Two of these a machine, 1,600 a year, carry the rear of a 43 kg mowing deck and swing it up and down outdoors. From the pivot, with angles counted from forward through up, an 8 mm tie-rod pin sits at 130 mm and 46 degrees in a fork with an 8 mm slot, and a 12 mm deck pin at 175 mm and 188 degrees; the pivot's hub has a 26 mm spigot. From this pose the crank turns 7.4 degrees to raise the deck pin and 50 degrees to lower it, beneath a fixed motor of 110 mm diameter centred 114 mm behind and 61 mm above the pivot, in the crank's own plane. The deck pin takes 115 N downward, or 160 N sideways across a 45-degree bank, and the tie rod 250 N.

The motor decides the shape. With the deck raised, a straight arm to the deck pin would run about 10 mm into it. The arm therefore dips through a knee 100 mm from the pivot and 18 degrees below the direct line, which leaves 9 mm.

The fork's 8 mm slot limits the thickness. I take 6 mm S235, laser cut, so there is room for paint on both faces. Sideways load is the hard case, as it bends the plate flat: 160 N × 147 mm on a 38 x 6 mm section beside the hub gives about 105 MPa, under half of yield.

A web fills the corner between the two arms, since the lifting torque passes from one to the other there. The holes are 8.2 and 12.2 mm for the pins and 26.3 mm for the spigot. The pins' holes are drilled in one jig, because their spacing keeps the deck level.

The part in build123d (millimetres):

```python
"""Rear crank."""

from functools import cache
from math import acos, atan2, cos, degrees, dist, radians, sin
from build123d import *

CRANK_T = 6
TIE_ARM = 130
TIE_ANGLE = 46
DECK_ARM, DECK_ANGLE = 175, 188
PIN_D = 12
CRANK_SPIGOT_D = 26


def polar(r, angle, x=0, y=0):
    return x + r * cos(radians(angle)), y + r * sin(radians(angle))


TIE_PIN = polar(TIE_ARM, TIE_ANGLE)
DECK_PIN = polar(DECK_ARM, DECK_ANGLE)


def outline(*corners):
    """A closed outline through corners (x, y) or (x, y, radius)."""
    with BuildSketch() as shape:
        with BuildLine():
            Polyline(*[c[:2] for c in corners], close=True)
        make_face()
        for x, y, r in (c for c in corners if len(c) > 2 and c[2]):
            fillet(shape.vertices().sort_by_distance((x, y, 0))[0], r)
    face = shape.face()
    return face if face.normal_at().Z > 0 else -face


def tangents(wheels):
    """The outward direction of each straight run round circles (x, y, r), listed anticlockwise."""
    return [degrees(atan2(b[1] - a[1], b[0] - a[0]) - acos((a[2] - b[2]) / dist(a[:2], b[:2]))) for a, b in zip(wheels, wheels[1:] + wheels[:1])]


def wrap(*wheels):
    """The outline that a belt takes round circles (x, y, r), listed anticlockwise."""
    out = tangents(wheels)
    with BuildSketch() as shape:
        with BuildLine():
            for a, b, here, after in zip(wheels, wheels[1:] + wheels[:1], out, out[1:] + out[:1]):
                run = Line(polar(a[2], here, *a[:2]), polar(b[2], here, *b[:2]))
                TangentArc(run @ 1, polar(b[2], after, *b[:2]), tangent=run % 1)
        make_face()
    return shape.sketch


def crank(*lobes):
    """A bell crank: the tie arm, the deck arm, which dips under the track motor, and further lobes."""
    pivot, knee = (0, 0, 19), (*polar(100, DECK_ANGLE + 18), 17)
    with BuildPart() as plate:
        with BuildSketch() as shape:
            for link in (wrap(pivot, (*TIE_PIN, 10.5)), wrap(pivot, knee), wrap(knee, (*DECK_PIN, 16)), *lobes):
                add(link)
        extrude(amount=CRANK_T)
        Hole((CRANK_SPIGOT_D + 0.3) / 2)
        with Locations(TIE_PIN):
            Hole(8.2 / 2)
        with Locations(DECK_PIN):
            Hole((PIN_D + 0.2) / 2)
    return plate.part


@cache
def make_rear_crank():
    return crank(outline((-45, -8), (10, 0), (70, 78), (25, 48, 60)))


result = make_rear_crank()
```
